An electrics tray of 2 mm sheet, about 3 kg loaded, hangs under a 3D printer's frame by four M5 × 25 screws, each of which needs a spacer between tray and frame. The screws go up through 5.5 mm holes into nuts in the frame's slot, which is 8.2 mm wide at its mouth; the nuts' thread starts 0.6 mm above the frame's underside and is 6.4 mm long. The tray's ear ends 8 mm beyond the hole. The bench is 30 mm below the frame's underside, and the tray should clear it by 10 mm. The printer's floor is 30 mm above that underside, and the tallest unit on the tray stands 32 mm high and needs 10 mm above it for wires. 400 spacers are used each year.

Two clearances bracket the length. The wires need 32 + 10 - 30 = 12 mm at least; the bench allows 30 - 10 - 2 = 18 mm at most. I choose 16 mm. The 25 mm screw then reaches 25 - 2 - 16 = 7 mm into the slot, which uses the nut's whole thread.

The outside has to bridge the slot. At 14 mm it bears on 2.6 mm of frame on each side of the 8.2 mm mouth, and still lies inside the ear's edge. A sleeve of 8 mm would slip into the slot. The bore is 5.5 mm, as in the tray.

The tray hangs on the screws, with only 7.4 N on each, and the spacer bears none of that. But the screw clamps the spacer much harder, so it is metal: 6061-T6 bar, drilled and parted off on the lathe. Chamfers of 0.3 mm take the sharp edge off both ends.

CAD program (FreeCAD, mm):

```python
"""Tray spacer."""

import FreeCAD as App
import Part
from FreeCAD import Vector

CLEAR = {2.2: 2.7, 2.5: 2.9, 2.9: 3.4, 3: 3.4, 4: 4.5, 5: 5.5, 6: 6.6}     # clearance holes, ISO 273 medium
TRAY_DROP = 16
TRAY_SPACER = (CLEAR[5], 14, TRAY_DROP)


def turned(profile):
    """Revolves a profile of (radius, z) about an upright axis."""
    points = [Vector(r, 0, z) for r, z in profile]
    section = Part.Face(Part.makePolygon(points + points[:1]))
    return section.revolve(Vector(0, 0, 0), Vector(0, 0, 1), 360)


def make_bush(bore, outside, length, edge=0.3):
    """A turned sleeve with chamfered ends."""
    r = outside / 2
    return turned([(bore / 2, 0), (r - edge, 0), (r, edge), (r, length - edge), (r - edge, length), (bore / 2, length)])


def make_tray_spacer():
    return make_bush(*TRAY_SPACER)


result = make_tray_spacer()
Part.show(result)
```
